At the end of a badge reel's cord we need a small piece that holds the cord, stops it at the case and carries the card below.

The cord is 0.6 mm thick and ends in a 2.8 mm knot. The case has a round brass mouth, 5 mm wide at its face and narrowing to 2 mm; the spring pulls this piece against it at every release, and it must neither enter nor catch. Below hangs a link of 1.5 mm wire. Its two ends come in from opposite sides on one line, 6 mm below the top, with 1 mm left between them, and the link must swing on them. The link is 9.5 mm wide inside, just below that line.

A snagged card pulls with 30 N. The wearer also takes hold of this piece with two fingers. Indoor use, and 20,000 a year.

Polycarbonate is tough enough for the knocks at the mouth and for wire pulling in small holes, and it moulds clear.

The body is a barrel 9.7 mm long and 7.3 mm across at its widest, which fingers can hold and which leaves about 1 mm a side inside the link. It narrows to 4.6 mm at the top, which lands on the rounded lip of the brass mouth; the 2 mm throat behind keeps it out.

The knot goes up a 3.2 mm bore from below and lodges where a 45° cone closes to a 1 mm cord hole. The harder the pull, the tighter it sits.

The link's holes are 2.1 mm, loose on the wire, with mouths opened to 2.8 mm so that the link can tilt. Each side has about 1.4 mm of wall under the wire: 15 / (1.5 x 1.4) = 7 MPa in a snag.

The mould parts along the axis, with the side holes in the line of draw and one slide for the bore.

The model, in FreeCAD:

```python
"""Bob. Its top is at the origin."""

from math import atan, cos, radians, sin, tan

import FreeCAD as App
import Part
from FreeCAD import Vector

CORD_HOLE = 1
DRAFT = 1
BOB_D, BOB_L, BOB_TOP_D, BOB_BELLY, BOB_EYE, BOB_FOOT_R = 7.3, 9.7, 4.6, 6.5, 6, 1  # measured down from its top
BOB_BORE, BOB_SEAT, EYE_D, EYE_MOUTH = 3.2, 1.6, 2.1, 2.8  # bore and knot seat

AXIS = Vector(0, 0, 1)


def lean(height):
    return height * tan(radians(DRAFT))


def bob_bore():
    """The knot lodges in the cone where the bore narrows to the cord."""
    bore, cord = BOB_BORE / 2, CORD_HOLE / 2
    outline = Part.makePolygon([
        Vector(0, 0, -BOB_L),
        Vector(bore + lean(BOB_L), 0, -BOB_L),
        Vector(bore, 0, -BOB_SEAT - bore + cord),
        Vector(cord, 0, -BOB_SEAT),
        Vector(cord, 0, 0),
        Vector(0, 0, 0),
        Vector(0, 0, -BOB_L),
    ])
    return Part.Face(outline).revolve(Vector(), AXIS, 360)


def bob_eye():
    """A countersunk hole down from the origin, open above its mouth."""
    down = Vector(0, 0, -1)
    mouth = EYE_MOUTH / 2
    hole = Part.makeCylinder(EYE_D / 2, BOB_D / 2, Vector(), down)
    sink = Part.makeCone(mouth, 0, mouth / tan(radians(60 / 2)), Vector(), down)
    return hole.multiFuse([sink, Part.makeCylinder(mouth, BOB_D / 2)])


def arc_from_belly(belly, end):
    """An arc that leaves the belly parallel to the axis."""
    run, rise = belly.x - end.x, end.z - belly.z
    radius = (run**2 + rise**2) / (2 * run)
    half = atan(rise / (radius - run)) / 2
    middle = belly + Vector(radius * (cos(half) - 1), 0, radius * sin(half))
    return Part.Arc(belly, middle, end).toShape()


belly = Vector(BOB_D / 2, 0, -BOB_BELLY)
top = Vector(BOB_TOP_D / 2, 0, 0)
bottom = Vector(BOB_TOP_D / 2, 0, -BOB_L)
flank = arc_from_belly(belly, top)
foot = arc_from_belly(belly, bottom)
inside = Part.makePolygon([top, Vector(0, 0, 0), Vector(0, 0, -BOB_L), bottom])
section = Part.Wire([flank, *inside.Edges, foot])

eye = bob_eye().translated(Vector(0, 0, BOB_D / 2))
eyes = [
    eye.rotated(Vector(), Vector(1, 0, 0), side).translated(Vector(0, 0, -BOB_EYE))
    for side in (90, -90)
]

bob = Part.Face(section).revolve(Vector(), AXIS, 360)
rim = [edge for edge in bob.Edges if edge.BoundBox.ZMax < -BOB_L + 0.01]
bob = bob.makeFillet(BOB_FOOT_R, rim)
bob = bob.cut(bob_bore()).cut(eyes)

result = bob
Part.show(result)
```
